- Lets a pilot bleed air from a spray nozzle by hand, and shuts tight afterwards.
- Datum: nozzle's axis; x runs out along the knob.
- Seat: a 3 mm hole at x = 9, closed by a loose rubber disc, 9.4 mm across, 2 mm thick free and 1.7 mm squeezed.
- Bore: 10.2 mm from the seat to x = 14, then M12 x 1.5 female to the housing's face at x = 25. The housing is 18 mm across.
- A 2 mm vent opens into the bore at x = 12.5.
- Pressure: 3 bar.
- Used daily with wet gloves, among pesticides.
- Yearly need: 40,000.

The liquid pushes back little: 3 bar on a 3 mm hole is 0.3 x 7.1 = 2 N. Squeezing the rubber takes far more. Gripped between two faces, so thin a disc is some 15 N/mm2 stiff, and 15% squeeze over the seat's 62 mm2 takes up to 15 x 0.15 x 62 = 140 N. Pitch and friction act like a lever of about 3 mm, so the knob needs some 0.42 N m: 18 N each from finger and thumb, 24 mm apart. The knob's size follows from that and the wet glove. The grip is 24 mm across and 13 mm long, with eight ribs.

The tip stands at x = 10.7, exactly where the disc is squeezed to 1.7 mm. The grip starts at x = 29, 4 mm off the housing, so the knob always tightens on the rubber and never on the housing. Behind the tip, a 9.6 mm neck clears the 10.2 mm bore and lets the knob start straight before the thread bites.

PP resists the pesticides and is cheap. A solid plug would sink as it cools, so stem and grip are hollow from the outside, and one slide forms both grip and hollow. The stem parts along its axis. Its thread is cut on a lathe afterwards, so no parting line crosses the flanks.

CAD program (OpenSCAD, mm):

```openscad
// Bleed knob. A hollow plug that presses a rubber disc on the air bleed; z counts from the nozzle's axis.

$fn = 96;

DRAFT = tan(1);
VALVE_SEAT = 9;
KNOB_GRIP = 29;
KNOB_TOP = 42;
VALVE_THREAD = 12;
SEAL = 1.7;

GRIP_D = 24;
GRIP_ROUND = 1.5;
RIBS = 8;
RIB_R = 1.3;

tip = VALVE_SEAT + SEAL;
neck = VALVE_THREAD - 2.4;

// A profile that is d across at its start and widens toward its end.
function flared(d, start, end, slope = DRAFT) =
    [[d / 2, start], [d / 2 + abs(end - start) * slope, end]];

function reversed(points) = [for (i = [len(points) - 1 : -1 : 0]) points[i]];

// The drafted side of the grip, rounded into its top.
function grip_side(d, bottom, top, round_r) =
    let (z = top - round_r,
         r = d / 2 - (z - bottom) * DRAFT - round_r / cos(1))
    [[d / 2, bottom],
     for (i = [0 : 24]) let (a = 1 + 89 * i / 24)
         [r + round_r * cos(a), z + round_r * sin(a)]];

module ribs(d, bottom, top, ribs, rib_r) {
    height = top - 2 - bottom;
    for (k = [0 : ribs - 1])
        rotate([0, 0, (k + 0.5) * 360 / ribs])
            translate([d / 2 - 0.5, 0, bottom])
                cylinder(h = height, r1 = rib_r, r2 = rib_r - (top - bottom) * DRAFT);
}

module body() {
    plug = [
        [0, tip],
        [1.4, tip],
        [neck / 2, tip + 0.1],
        [neck / 2, tip + 4],
        [VALVE_THREAD / 2, tip + 5],
        [VALVE_THREAD / 2, KNOB_GRIP - 0.3],
        [11.9, KNOB_GRIP]
    ];
    hollow = concat(
        [[0, tip + 2.5]],
        flared(5.4, tip + 2.5, KNOB_GRIP + 2.5),
        flared(19, KNOB_GRIP + 2.5, KNOB_TOP)
    );
    rotate_extrude()
        polygon(concat(
            plug,
            grip_side(GRIP_D, KNOB_GRIP, KNOB_TOP, GRIP_ROUND),
            reversed(hollow)
        ));
}

union() {
    body();
    ribs(GRIP_D, KNOB_GRIP, KNOB_TOP, RIBS, RIB_R);
}
```
